- Job: tie together the feet of two upright plates that hold a pipe in front of a welding machine.
- Datum: the machine's middle plane and the top of its floor frame. All the faces below end in one vertical plane, and the bar lies against that plane from outside.
- Uprights: 12 mm thick, from 160 to 172 mm at each side of the middle, rising from the frame.
- Runner tubes: 40 wide and 30 high on the frame, from 174 to 214 mm at each side. The bar should overlap their ends, so that the stand cannot slide inward.
- Cross tube: 60 wide and 30 high on the frame, between the uprights and welded to them.
- Load: the pipe may weigh 100 kg with its weight 150 mm off centre, a twist of about 150 N m.
- Room: stay below 200 mm, where the pipe's flange begins, and within 300 mm of the middle.
- Workshop air, painted; people brush past it. 30 a year.

The bar has to join two plates and also reach past them to the runner tubes, so a flat strip across the front does both jobs. It is laser-cut from 12 mm S235, which welds readily to the uprights.

It is 490 mm long, so its ends pass the tubes' outer sides at 214 mm. Set with its lower edge 15 mm above the frame, it covers the upper half of each tube's end and stops the stand from sliding in.

The height of 62 mm brings the bar's top to 77 mm above the frame, which leaves 47 mm above the tubes for a fillet weld at both sides of each upright. The welds must stop at the tubes' top, 30 mm above the frame: the runner tubes are only 2 mm from the uprights, and a bead beside them would keep the stand from seating. If the bar took the whole twist in bending, the stress would be 150,000 / (12 × 62² / 6) = 20 MPa.

The two upper corners are cut back by 20 mm, and both faces have a 0.3 mm chamfer all round, because legs and hands meet this bar first.

The model, in FreeCAD:

```python
"""Stand foot bar. x runs across the machine from its middle, y up from the bar's lower edge, which is 15 mm above the frame, and z outward from the uprights."""

import FreeCAD as App
import Part
from FreeCAD import Vector

EDGE_BREAK = 0.3  # chamfer on the cut edges of plates that are too large to tumble
GUSSET_T = 12
FOOT_BAR_L = 490
FOOT_BAR_H = 62
FOOT_BAR_CORNER = 20


def level_faces(piece):
    return [f for f in piece.Faces if abs(f.normalAt(0, 0).z) > 0.99]


half = FOOT_BAR_L / 2
outline = Part.makePolygon([
    Vector(-half, 0, 0),
    Vector(half, 0, 0),
    Vector(half, FOOT_BAR_H - FOOT_BAR_CORNER, 0),
    Vector(half - FOOT_BAR_CORNER, FOOT_BAR_H, 0),
    Vector(-half + FOOT_BAR_CORNER, FOOT_BAR_H, 0),
    Vector(-half, FOOT_BAR_H - FOOT_BAR_CORNER, 0),
    Vector(-half, 0, 0),
])
bar = Part.Face(outline).extrude(Vector(0, 0, GUSSET_T))
bar = bar.makeChamfer(EDGE_BREAK, [e for f in level_faces(bar) for e in f.Edges])

result = bar
Part.show(result)
```
